Two identical joints let a microscope's magnifier arm swing and stay where it is left. One screw serves each, so 3,000 a year.

Heights are from the underside of the link that turns on the screw:
- The link has a 6 mm bore, and a 13 mm recess whose floor is at 2.5 mm.
- Two nested wave washers lie in the recess, 12.6 mm outside, 10 mm inside, 0.2 mm thick each. They must be held at 1.1 mm total height, whatever the tightening torque.
- Below the link, one joint has a steel cap tapped M4, 9 mm deep. The other has a loose 3.5 mm spacer with a 4.2 mm bore, then a 4 mm plate tapped M4 through; nothing may stick out beneath it.
- A hand leaning on the arm must not flatten the washers.
- Tightened with a screwdriver; in plain view; wiped wet.

The washers' squeeze must not depend on the fitter's wrist, so the screw tightens on its own shoulder. The shoulder is 3.6 mm long: 2.5 of link floor plus 1.1 of washers. At 5.95 mm across it runs in the 6 mm bore with 0.05 mm of play.

A 12.5 mm head presses on the washers and fits the recess. Under it, a 9.6 mm step passes inside them and ends 0.25 mm above the recess floor. When a hand leans on the arm, the link meets this step before the washers are flat.

The M4 end is 7.5 mm long, so it finishes flush under the spacer and plate and still has room in the cap. A relief groove next to the shoulder lets the shoulder seat fully. The screw is turned from free-cutting steel and chromed, with a rounded head and a 1.5 mm slot. Thread lock keeps it from turning with the link.

The model, in OpenSCAD:

```openscad
// Pivot screw, head up. z = 0 is the underside of its head, 3.6 mm above the link's underside.

$fn = 96;
eps = 0.01;

PITCH = 0.7; // M4
PLAY = 0.05; // running fits, off the shaft
SLOT_W = 1.5; // screwdriver slots
SLOT_DEEP = 1;
LINK_T = 4;
PIVOT_HEAD_D = 12.5;
PIVOT_HEAD_H = 1.7;
PIVOT_HEAD_R = 0.8;
PIVOT_D = 6; // shoulder
PIVOT_M = 4; // thread
SINK_FLOOR = 2.5; // the washers' seat above the link's underside
PIVOT_STEP_D = 9.6; // a step under the head takes a hand's weight on the arm before the washers lie flat
PIVOT_FLOAT = 0.25;
PIVOT_T = 0.2;
PIVOT_HIGH = 0.9;
ELBOW_H = 3.5;
PIVOT_GAP = PIVOT_HIGH + PIVOT_T;
SHOULDER_L = PIVOT_GAP + SINK_FLOOR;
PIVOT_THREAD_L = ELBOW_H + LINK_T;

// Diameter and width of the groove between a male thread and its shoulder.
function relief_d(m) = round(10 * (m - 1.4 * PITCH)) / 10;
function relief_w() = max(round(10 * 1.6 * PITCH) / 10, 1);

// A male thread down from a shoulder at z.
function threaded_end(m, z, length) =
    let (d = relief_d(m), w = relief_w(), c = (m - d) / 2)
    [
        [0, z - length],
        [m / 2 - c, z - length],
        [m / 2, z - length + c],
        [m / 2, z - w],
        [d / 2, z - w],
        [d / 2, z]
    ];

module screw() {
    step_z = -(PIVOT_GAP - PIVOT_FLOAT);
    shoulder_r = (PIVOT_D - PLAY) / 2;

    difference() {
        rotate_extrude()
            polygon(concat(
                threaded_end(PIVOT_M, -SHOULDER_L, PIVOT_THREAD_L),
                [
                    [shoulder_r, -SHOULDER_L],
                    [shoulder_r, step_z],
                    [PIVOT_STEP_D / 2, step_z],
                    [PIVOT_STEP_D / 2, 0],
                    [PIVOT_HEAD_D / 2, 0]
                ],
                [for (i = [0 : 24])
                    let (a = i * 90 / 24)
                    [PIVOT_HEAD_D / 2 - PIVOT_HEAD_R * (1 - cos(a)),
                     PIVOT_HEAD_H - PIVOT_HEAD_R * (1 - sin(a))]],
                [[0, PIVOT_HEAD_H]]
            ));

        translate([-(PIVOT_HEAD_D + 1) / 2, -SLOT_W / 2, PIVOT_HEAD_H - SLOT_DEEP])
            cube([PIVOT_HEAD_D + 1, SLOT_W, SLOT_DEEP + eps]);
    }
}

screw();
```
